- Chamber wall of a rotary vane pump's first stage, between two flat plates 30 mm apart.
- Datum: shaft axis, y up, z forward from the rear plate. The rotor turns clockwise seen from the front.
- Vane tips sweep a 52 mm circle centred at y −5. The 41.9 mm rotor must pass the top with 0.05 mm, set at assembly.
- Rear plate: 8.5 mm suction port at (35, 20), ballast air at (−28, 23).
- Front plate: slot to the second stage, x ±18, y 23.5 to 26.5; ballast air carries on.
- Surplus gas leaves upward under a flap 10 mm wide, held by M3 screws at x 3 and 24. The flap must lie under oil; the fill line is at y 32.5.
- M6 screws pass at (±34, 4), (±32, −21) and (±34, −9).
- Vacuum inside, 1 bar outside.
- Room: x ±48 from y 49 to −31, ±35 at −41.
- 20,000 a year.

Gas enters at the right, is carried round under the rotor and leaves at the upper left, so the ports follow the rotation. The body is pressed and sintered with both main ports as notches open to a face. Drilling, tapping and grinding follow.

- **Inlet.** A notch 9 wide and 12 deep runs from the suction port into the bore. Its 108 mm² is nearly twice the port's 57.
- **Outlet.** A pocket 10 wide and 8 deep in the front face meets the next plate's slot.
- **Exhaust.** A 6 mm hole at x −12 rises to the flat top. At y 29 the top puts the flap 3.5 mm under the fill line.
- **Flap threads.** They are drilled 5.5 mm deep, which leaves over 2 mm of metal above the bore.
- **Screw holes.** At 6.6 mm they let the stator shift 0.3 mm round M6 screws, so that the 0.05 mm gap can be set. At least 4.9 mm of metal stays between them and the bore.

The part in OpenSCAD (millimetres):

```openscad
// First stator.

$fn = 96;

PITCH = 0.5;  // M3
INLET_X = 35;
BALLAST_X = -28;
SUCTION = [INLET_X, 20];
SUCTION_D = 8.5;
BLEED = [BALLAST_X, 23];
BLEED_D = 3;
STACK = [16, 30, 16, 14, 12];  // drive plate, first stator, middle plate, second stator, end plate
PLATE_TOP = 29;  // the flat top carries the flaps, and lies under the fill line
PLATE_X = 41;
PLATE = [
    [12, -37], [37, -26], [PLATE_X, -12], [PLATE_X, 8], [44, 14], [44, PLATE_TOP],
    [-35, PLATE_TOP], [-PLATE_X, 10], [-PLATE_X, -12], [-37, -26], [-12, -37]
];
BORE = 52;
OFFSET = 5;
BOLTS = [[-34, 4], [34, 4], [32, -21], [-32, -21]];
TIES = [[-34, -9], [34, -9]];
PORT_X = 12;
PORT_FROM = 8;
PORT_TO = 18;
CROSSOVER = [23.5, 26.5];
EXHAUST_D = 6;
EXHAUST_L = 14;
FLAP_TAP = 4.5;
FLAP_SCREWS = [3, 24];
k = 1;  // place in the stack
eps = 0.01;

// rounds the outer and the inner corners
module outline(points, radius) {
    offset(r = -radius) offset(delta = radius)
        offset(r = radius) offset(delta = -radius)
            polygon(points);
}

module pad(x0, x1, y0, y1, z, height, radius) {
    translate([0, 0, z])
        linear_extrude(height)
            offset(r = radius) offset(delta = -radius)
                translate([x0, y0]) square([x1 - x0, y1 - y0]);
}

// runs from the flat top towards the bore
module top_hole(x, d, depth) {
    translate([x, PLATE_TOP + eps, STACK[k] / 2])
        rotate([90, 0, 0])
            cylinder(d = d, h = depth + eps);
}

module tapped(x, d, depth) {
    top_hole(x, d, depth);
    top_hole(x, d - PITCH, depth + 2 * PITCH);
}

module slab() {
    linear_extrude(STACK[k])
        difference() {
            outline(PLATE, 4);
            for (p = concat(BOLTS, TIES))
                translate(p) circle(3.3);
        }
}

module through(place, d) {
    translate([place[0], place[1], -eps])
        cylinder(d = d, h = STACK[k] + 2 * eps);
}

module notch(start, end, width, z, depth) {
    translate([0, 0, z - depth])
        linear_extrude(2 * depth)
            hull()
                for (p = [start, end])
                    translate(p) circle(d = width);
}

module first_stator_blank() {
    difference() {
        slab();
        through([0, -OFFSET], BORE, $fn = 192);
        through(BLEED, BLEED_D + 1);
        notch(SUCTION, [0, -OFFSET], SUCTION_D + 0.5, 0, 12);  // inlet
        pad(-PORT_TO, -PORT_FROM, 0, CROSSOVER[1], STACK[k] - 8, 8 + eps, 1.4);  // outlet to the second stage
    }
}

difference() {
    first_stator_blank();
    top_hole(-PORT_X, EXHAUST_D, EXHAUST_L);
    for (x = FLAP_SCREWS)
        tapped(x, 3, FLAP_TAP);
}
```
